A camera ball hangs under the nose of a small unmanned helicopter on rubber isolators. This part joins the isolators to the actuator that pans the ball.

Requirements, measured from the pan axis:
- Four isolators, 10 mm in diameter with M3 threads, stand on the upper face at x ±26, y ±33.
- The actuator, 36 mm in diameter, also sits on the upper face. It has four M3 threads on a 14.8 mm radius, at 45° to x.
- Its turning flange, 22 mm in diameter, passes down through the part.
- A turning neck, 34 mm in diameter, begins 5.5 mm below the upper face. Nothing fixed may touch it.
- The hanging mass is 0.4 kg, which gives about 30 N in a hard landing.
- Outdoor use, dry; 20 a year.

Thickness is the tight dimension. The actuator's screw heads lie under the plate, directly above the turning neck. With 2 mm of plate and 3 mm cap heads, 0.5 mm is left of the 5.5 mm.

Two millimetres is also strong enough. Taking 30 N at mid-span between isolators 66 mm apart, the moment is 495 Nmm. The narrowest section, 41 mm of metal beside the central hole, sees about 18 MPa, far below what 6061-T6 bears.

The outline is 64 x 78 mm with 6 mm corners, which leaves 1 mm of plate outside each isolator. The central hole is 23 mm, 0.5 mm clear of the flange all round. All eight screw holes are 3.4 mm.

It is flat, so laser cutting makes it complete, and tumbling takes off the burr.

The part in CadQuery (millimetres):

```python
"""Gimbal plate."""

import math
import cadquery as cq

CLEAR = {2: 2.4, 2.5: 2.9, 3: 3.4, 4: 4.5, 5: 5.5}  # clearance holes for metric screws, by thread size
PLATE = 2


def polar(r, degrees):
    return r * math.cos(math.radians(degrees)), r * math.sin(math.radians(degrees))


def corners(x, y):
    return [(x, y), (-x, y), (-x, -y), (x, -y)]


ACTUATOR_BOLTS = [polar(14.8, a) for a in range(45, 360, 90)]
GIMBAL_MOUNTS = corners(26, 33)


def make_gimbal_plate():
    return (
        cq.Workplane("XY")
        .rect(64, 78)
        .extrude(PLATE)
        .edges("|Z")
        .fillet(6)
        .cut(cq.Workplane("XY").circle(23 / 2).extrude(PLATE))
        .cut(
            cq.Workplane("XY")
            .pushPoints([*ACTUATOR_BOLTS, *GIMBAL_MOUNTS])
            .circle(CLEAR[3] / 2)
            .extrude(PLATE)
        )
    )


result = make_gimbal_plate()
```
